Twenty a year: the cover of a survey boat's instrument well, which is also the base for what stands over it.

Datum: well centre on the flat deck, x aft.
- Well bore 230 mm. M5 deck threads at radius 136, at 40, 140, 220 and 320°.
- Probe adapter: spigot 100 mm, flange 136 mm, M5 at radius 60, at 0, 90, 180 and 270°. It hangs probes of up to 30 kg and is changed often, from above.
- Lidar frame: M4 at x = ±62, y = ±92; comes off by hand.
- Mast foot: M5 at x = 83 and 135, y = ±26.
- Four rods hang below, M4 at radius 80, at 45° and every 90° on.
- A case stands on the deck, its wall at x = -134.

Outdoors, wet. Once the cover is on, nobody can reach its underside.

300 N hangs at the middle of a plate that rests on the well's rim. For a ring of about these proportions the stress is near 1.5 F / t². With 3 mm that gives 1.5 x 300 / 9 = 50 MPa before the holes raise it locally, which suits aluminium 5052-H32. The plate is laser cut, tumbled and anodised.

The disc is 296 mm across, so 12 mm lies outside the deck screws' centres. Its forward side is cut straight at x = -131 and clears the case by 3 mm. The bore is 100.4 mm for the 100 mm spigot.

Since the underside is out of reach, no loose nuts can go there. The adapter's screws enter clinch nuts in 6.4 mm holes. Frame, mast foot and rods get clinch studs in holes of 4 and 5 mm, pressed in before the cover is fitted. Adapter, frame and mast then come off from above. The deck screws have 6 mm holes to take up the hull's tolerance.

The part in build123d (millimetres):

```python
"""Well cover."""

import math
from build123d import *

WELL_X = 313
PLATE = 3
M5_CLEAR = 5.5
COVER_D, COVER_FLAT, COVER_SCREW_R, COVER_SCREW_ANGLES = 296, 131, 136, (40, 140, 220, 320)
SPIGOT_D = 100
ADAPTER_SCREW_R = 60
POST_R = 80
FRAME_STUD = (62, 92)
CHEEK_SCREW = 26
AFT_MAST_X = 422
ON_FLOOR = (Align.CENTER, Align.CENTER, Align.MIN)
HANGING = (Align.CENTER, Align.CENTER, Align.MAX)


def sin(a):
    return math.sin(math.radians(a))


def cos(a):
    return math.cos(math.radians(a))


def corners(x, y):
    return [(-x, -y), (x, -y), (-x, y), (x, y)]


def circle_of(radius, angles):
    return [(radius * cos(a), radius * sin(a)) for a in angles]


def drill(points, diameter, plane=Plane.XY, depth=None):
    """Holes down from a plane: blind to a depth, or else 40 to each side."""
    with Locations(*[plane.location * Pos(*p) for p in points]):
        Cylinder(diameter / 2, depth or 80, align=HANGING if depth else Align.CENTER, mode=Mode.SUBTRACT)


COVER_HOLES = circle_of(COVER_SCREW_R, COVER_SCREW_ANGLES)
ADAPTER_HOLES = circle_of(ADAPTER_SCREW_R, (0, 90, 180, 270))
POST_HOLES = circle_of(POST_R, (45, 135, 225, 315))
CHEEK_HOLES = corners(CHEEK_SCREW, CHEEK_SCREW)
AFT_FOOT_STUDS = [(AFT_MAST_X - WELL_X + x, y) for x, y in CHEEK_HOLES]

with BuildPart() as cover:
    Cylinder(COVER_D / 2, PLATE, align=ON_FLOOR)
    split(bisect_by=Plane.YZ.offset(-COVER_FLAT))  # clears the computer case
    drill([(0, 0)], SPIGOT_D + 0.4)
    drill(COVER_HOLES, M5_CLEAR + 0.5)
    drill(ADAPTER_HOLES, 6.4)  # clinch nuts M5
    drill(corners(*FRAME_STUD) + POST_HOLES, 4)  # clinch studs M4
    drill(AFT_FOOT_STUDS, 5)  # clinch studs M5

result = cover.part
```
